The front propeller of a small drone is clamped on its motor shaft against a hub, which also has to turn it. Measured forward from the step where the shaft goes from 8 mm to 6, the propeller's rear face lies at 14 mm, with two holes for 2 mm pins, 11 mm apart; the 6 mm shaft has a flat, 0.5 mm deep, from 3 to 9 mm, and beyond the propeller an M6 nut is tightened to 3 N m. The motor gives 1.3 N m lasting and 2.2 at the peak, at up to 9,400 rpm, in the open air. Fifty hubs a year are enough.

First the clamp: 3,000 / (0.2 × 6) = 2,500 N. On the hub's front face, at a mean radius of 5.5 mm, friction holds 0.15 × 2,500 × 5.5 = 2.1 N m, just short of the peak. So two 2 mm pins drive the propeller as well. Alone they would each carry 2,200 / 11 = 200 N, or 64 MPa in shear.

At the shaft's narrow step friction holds only about 1.3 N m. An M4 set screw, 6 mm from the step, therefore bears on the flat; the shaft is solid there and can take it.

I turn the hub from 7075-T6 bar, 16 mm across and 14 long, and ream its 6 mm bore in the same grip, so that it runs true. The pin holes are 4 mm deep and drilled in a jig. They leave 1.5 mm of wall inside and outside.

The model, in build123d:

```python
"""Front hub."""

from build123d import *

M4 = 4
PRESS_METAL = 0.01
SHAFT_STEP_X = 109
NOSE_SHAFT_D = 6
FRONT_PROP_X = 123
FRONT_HUB_D = 16
DRIVE_PIN_D = 2
FRONT_PIN_R = 5.5
DRIVE_PIN_DEPTH = 4
DRIVE_HOLE_D = DRIVE_PIN_D - PRESS_METAL
SET_SCREW_Z = 6
UP = (Align.CENTER, Align.CENTER, Align.MIN)
CUT = Mode.SUBTRACT


def lifted(places, by):
    return [p * Pos(0, 0, by) for p in places]


def pair(span):
    return (-span / 2, span / 2)


def turned(profile, mode=Mode.ADD):
    """Revolves (radius, z) about Z."""
    with BuildSketch(Plane.XZ) as s:
        Polygon(*profile, align=None)
    revolve(s.sketch, Axis.Z, mode=mode)


def post(at, d, z, mode=Mode.ADD):
    """A cylinder along the z of each place, between two heights."""
    with Locations(*lifted(at, min(z))):
        Cylinder(d / 2, abs(z[1] - z[0]), align=UP, mode=mode)


def bore(at, d, z):
    post(at, d, z, CUT)


def ring_profile(bore_d, outer_d, z, lead=0.3):
    """Section of a plain ring with all four edges chamfered."""
    a, b, (z0, z1) = bore_d / 2, outer_d / 2, z
    return [(a + lead, z0), (b - lead, z0), (b, z0 + lead), (b, z1 - lead), (b - lead, z1), (a + lead, z1), (a, z1 - lead), (a, z0 + lead)]


length = FRONT_PROP_X - SHAFT_STEP_X
with BuildPart() as p:
    turned(ring_profile(NOSE_SHAFT_D, FRONT_HUB_D, (0, length)))
    bore([Pos(0, 0, SET_SCREW_Z) * Rot(0, -90, 0)], M4, (0, FRONT_HUB_D))
    bore([Pos(0, y, length) for y in pair(2 * FRONT_PIN_R)], DRIVE_HOLE_D, (-DRIVE_PIN_DEPTH, 0))

result = p.part
```
